Air for each catapult shot is stored under the rail, and this is the body of that store. It works at 10 bar; the safety valve opens at 11.

Two threaded ends, each 56 mm long and 76 mm outside, get welded on. Their locating lips will be turned to suit your part. Over both ends the vessel is 1,340 mm long. The body itself should hold at least 4.5 litres.

From the vessel's front face, a bipod yoke bored 76.4 mm covers 31 to 80 mm, so it sits over the front weld. Three clamping collars bored 76.1 mm stand at 333, 827 and 1,219 mm. Yoke and collars are slid on from the ends. Two people carry the catapult, so weight counts. It lives outdoors in rain. We need 200 a year.

A length of drawn 6061-T6 tube, 76 × 2.5 mm, does the whole job. It welds to ends of the same alloy and is sawn to 1,340 - 2 × 56 = 1,228 mm.

Its bore of 71 mm gives 3,959 mm² × 1,228 mm = 4.9 litres. At the safety valve's 11 bar the hoop stress is 1.1 × 71 / (2 × 2.5) = 16 MPa. That leaves ample margin even where welding softens the metal. The tube weighs about 1.9 kg.

I keep it free of holes, bosses and flats: ports belong in the ends, and yoke and collars must slide along it. The front weld lies under the yoke with only 0.2 mm of room all round, so both welds are dressed flush. Anodising follows the welding, so that the seams are protected too.

CAD program (CadQuery, mm):

```python
"""Receiver."""

import cadquery as cq

TANK_D = 76
TANK_WALL = 2.5
TANK_LENGTH = 1340

TANK_BORE = TANK_D - 2 * TANK_WALL
TANK_END_L = 56

result = (
    cq.Workplane("XY")
    .workplane(offset=TANK_END_L)
    .circle(TANK_D / 2)
    .circle(TANK_BORE / 2)
    .extrude(TANK_LENGTH - 2 * TANK_END_L)
)
```
